Where cables leave the hollow centre of a robot joint, they bend over the end of a thin steel tube each time the joint turns, and this small part must keep them off its edge. The tube is 8 mm outside and 7 mm inside and stands 1.5 mm out of the joint's flat output face; the cables are three 2.1 mm leads and one of 1.8 mm. Around it lies a rubber sleeve of 16 mm bore in the next arm link, and ten per robot make 500 a year.

I make it a little cap with a hole: a collar that sits over the tube's end, and a rounded eye in front of it.

The collar has a bore of 8.2 mm and is 1.5 mm high, so it rests on the output's face while the eye stands in front of the tube's rim. The eye's hole must lie inside the tube's 7 mm, so that the cables bend over nylon and not over the steel edge. A hole of 6.9 mm would do so only when it is bonded on centre: it would stand 0.05 mm inside, but the collar can slip 0.1 mm to each side, and both holes can print 0.2 mm too wide. At worst 0.25 mm of the steel edge would then lie bare. So the eye's hole is 6.4 mm: that is flush with the tube's bore at worst, and still passes the four cables, whose bundle takes 4.9 mm. It must come no lower, as the thin cable's 3.5 mm plug has to pass beside the three leads: that takes 6.1 mm, and a 6.4 mm hole can print as tight as 6.2 mm. The eye is 1.8 mm thick and rounded to R0.8 on both sides.

At 11 mm outside it leaves 2.5 mm to the rubber sleeve all round. It is bonded on, as there is no room for a screw.

PA12 is smooth enough for insulation after tumbling. Parts this small fill gaps in a print run, so even 500 a year don't call for a mould.

CAD program (CadQuery, mm):

```python
"""Liner mouth."""

import cadquery as cq

LINER_D = 8
LINER_BORE = 7
LINER_OUT, EYE, EYE_H, MOUTH_D = 1.5, LINER_BORE - 0.6, 1.8, 11  # how far the tube (liner) stands out; the eye's hole, which covers the tube's edge even off centre, and its thickness; the outside


def make_eye(outside, z):
    """A ring whose bore is rounded into both its faces."""
    r = EYE_H / 2 - 0.1
    return (
        cq.Workplane("XY", origin=(0, 0, z))
        .circle(outside / 2)
        .circle(EYE / 2)
        .extrude(EYE_H)
        .edges("%CIRCLE")
        .edges(cq.selectors.RadiusNthSelector(0))
        .fillet(r)
        .faces(">Z")
        .edges(cq.selectors.RadiusNthSelector(-1))
        .fillet(0.5)
    )


def make_liner_mouth():
    """From the output's face."""
    ring = (
        cq.Workplane("XY")
        .circle(MOUTH_D / 2)
        .circle((LINER_D + 0.2) / 2)
        .extrude(LINER_OUT)
    )
    return ring.union(make_eye(MOUTH_D, LINER_OUT))


result = make_liner_mouth()
```
